This is the ball at the root of a robotic thumb; it swings 95° and carries the thumb, which sees 12 N at 112 mm from the axis. Datum: ball centre, z the swing axis, at mid-swing. Carrier cheeks continue a 40 mm ball from z ±13.3 outward. Bearings 6 × 10 × 3 mm sit at both poles, outer faces at z ±13. A worm, 8.2 mm over its threads, runs along x at y 21.5; its 4 mm thick sector has a flat back at y 9.3 and 2 mm dowels at x ±6, y 12.5. A fixed 2 mm stop pin stands at y 11, reaching up to z −11.5. The thumb's tongue, 9 × 16 mm less 0.03 mm on each side, with 2.2 mm corners, points 12.5° from −y toward −x and starts 9 mm out. It has a cross M3 thread 13.5 mm out at z −4, and a side boss from 15.8 mm out, toward −x, at z 2.75 to 7.95; the boss reaches 6.5 mm from the tongue's middle, and the link and stud on it reach 8.4 mm. Seven thin leads pass from a 4.2 mm hole in the tongue's end, at z 1.5, to the axis. 400 a year, indoors.

Bearings, gear sector and thumb all meet in one 40 mm ball, so I make it in one piece of 7075-T6, milled from a round blank and anodised. It is 26 mm tall, which leaves 0.3 mm to each cheek.

An 8.4 mm bore joins the two bearing seats, and a 4.2 mm hole leads the wires from it into the thumb's socket. At the back a 4.06 mm slot takes the sector, held by two dowels in holes reamed through the full height. A round groove of 4.6 mm radius clears the worm's 4.1 mm by 0.5 mm through the whole swing.

The stop is a groove in the lower face, 2.2 mm wide and 1.8 mm deep, on 11 mm radius. It runs 47.5° to each side, and the pin's play adds half a degree before it touches.

The socket is 9 × 16 mm with 2.1 mm corners for a 4 mm cutter. A sunk side hole leaves 3 mm of wall under the screw's head, so the screw pulls the tongue against that wall. Pockets in the upper face take out weight.

The model, in CadQuery:

```python
"""Thumb dome. Swings about z; the worm sector lies toward +y. The groove in its lower face meets the carrier's pin half a degree past each end of the swing."""

from math import cos, radians, sin
import cadquery as cq

SWING_RANGE = (-35, 60)
PIN = 2
PLAY = 0.03
CORNER = 2.1  # upright inside corners, for a 4 mm cutter
DOME_R = 20
DOME_H = 26
ROOT_PIVOT, ROOT_W, ROOT_TONGUE, ROOT_SCREW, ROOT_SEAT, THUMB_RISE = (26.5, -4), 9, (9, -8, 8), (13.5, -4), 7.5, 28
ROOT_ANCHOR = (-11.6, -1.9)
LANE = 6.5
STUD_EYE_R = 2.6
WORM_M = 0.6
WORM_D = 7
SECTOR_Z = 60
SECTOR_T = 4
SECTOR_CHORD = 9.3
SECTOR_PINS = [(-6, 12.5), (6, 12.5)]
SWING_STOP_R = 11
SWING_STOP_GROOVE = (2.2, 1.8)
WORM_OFF = (WORM_M * SECTOR_Z + WORM_D) / 2
SWING_SEAT = (10 - 0.007, 3)  # MR106; bored seat, M7


def turned(p, angle):
    a = radians(angle)
    return p[0] * cos(a) - p[1] * sin(a), p[0] * sin(a) + p[1] * cos(a)


def plus(p, q, times=1):
    return p[0] + times * q[0], p[1] + times * q[1]


def arc_slot(radius, start, end, width, z0, z1):
    """A slot round the origin, between two angles, from z0 to z1."""
    inner, outer, mid = radius - width / 2, radius + width / 2, (start + end) / 2
    return (
        cq.Workplane("XY", origin=(0, 0, z0))
        .moveTo(*turned((inner, 0), start))
        .threePointArc(turned((inner, 0), mid), turned((inner, 0), end))
        .threePointArc(turned((radius, width / 2), end), turned((outer, 0), end))
        .threePointArc(turned((outer, 0), mid), turned((outer, 0), start))
        .threePointArc(turned((radius, -width / 2), start), turned((inner, 0), start))
        .close()
        .extrude(z1 - z0)
    )


SWING_MID = sum(SWING_RANGE) / 2
ROOT_TURN = 180 - SWING_MID  # in the dome
ROOT_STUD = plus(ROOT_PIVOT, turned(ROOT_ANCHOR, THUMB_RISE - 90))
LEAD_WAY_Z = 1.5
LEAD_WAY_D = 4.2
DOME_BORE = 8.4

half, sweep = DOME_H / 2, SWING_RANGE[1] - SWING_RANGE[0]
seat, width = SWING_SEAT

bearing_seat = (
    cq.Workplane("XZ")
    .polyline([
        (0, half),
        (seat / 2 + 0.3, half),
        (seat / 2, half - 0.3),
        (seat / 2, half - width),
        (0, half - width),
    ])
    .close()
    .revolve(360, (0, 0, 0), (0, 1, 0))
)

dome = (
    cq.Workplane("XY")
    .sphere(DOME_R)
    .rotate((0, 0, 0), (0, 0, 1), 90)
    .intersect(cq.Workplane("XY").box(50, 50, DOME_H))
    .cut(cq.Workplane("XY").circle(DOME_BORE / 2).extrude(half, both=True))
    .cut(bearing_seat)
    .cut(bearing_seat.mirror("XY"))
)

sector_room = (
    cq.Workplane("XY")
    .box(50, 25 - SECTOR_CHORD, SECTOR_T + 2 * PLAY, centered=(True, False, True))
    .translate((0, SECTOR_CHORD, 0))
)
# way of the worm
worm_way = (
    cq.Workplane("XZ")
    .moveTo(WORM_OFF, 0)
    .circle(4.6)
    .revolve(132, (0, 0, 0), (0, 1, 0))
    .rotate((0, 0, 0), (0, 0, 1), 24)
)
dome = (
    dome.cut(sector_room)
    .cut(worm_way)
    # pockets under the upper cheek
    .cut(arc_slot(10.2, -42, 20, 8, 3 - half, half))
    .cut(arc_slot(10.2, 160, 195, 8, 3 - half, half))
    .cut(arc_slot(SWING_STOP_R, 90 - sweep / 2, 90 + sweep / 2, SWING_STOP_GROOVE[0], -half, SWING_STOP_GROOVE[1] - half))
)

# The root's socket and bores, drawn with the root toward +y
y, z = ROOT_STUD
tongue_room = (
    cq.Workplane("XY")
    .box(ROOT_W, 25 - ROOT_TONGUE[0], ROOT_TONGUE[2] - ROOT_TONGUE[1], centered=(True, False, False))
    .edges("|Y")
    .fillet(CORNER)
    .translate((0, ROOT_TONGUE[0], ROOT_TONGUE[1]))
)
# room of the root's boss
boss_start = y - STUD_EYE_R - 1.3
boss_room = (
    cq.Workplane("XY")
    .box(LANE + 2.7 + 2, 25 - boss_start, 2 * (STUD_EYE_R + 0.3), centered=(False, False, True))
    .edges("|Y")
    .fillet(CORNER)
    .translate((-2, boss_start, z))
)
lead_way = cq.Workplane("XZ", origin=(0, ROOT_TONGUE[0], LEAD_WAY_Z)).circle(LEAD_WAY_D / 2).extrude(6)
screw_head = cq.Workplane("YZ", origin=(17, *ROOT_SCREW)).circle(5.8 / 2).extrude(-9.5)
screw_hole = cq.Workplane("YZ", origin=(ROOT_SEAT, *ROOT_SCREW)).circle(3.2 / 2).extrude(-3)

for room in (tongue_room, boss_room, lead_way, screw_head, screw_hole):
    dome = dome.cut(room.rotate((0, 0, 0), (0, 0, 1), ROOT_TURN))

top = cq.Workplane("XY", origin=(0, 0, half))
dome = dome.copyWorkplane(top).pushPoints(SECTOR_PINS).cskHole(PIN, PIN + 0.4, 90)
dome = dome.copyWorkplane(top).pushPoints([(0, 10.2)]).hole(7, 9)  # lightens

result = dome
```
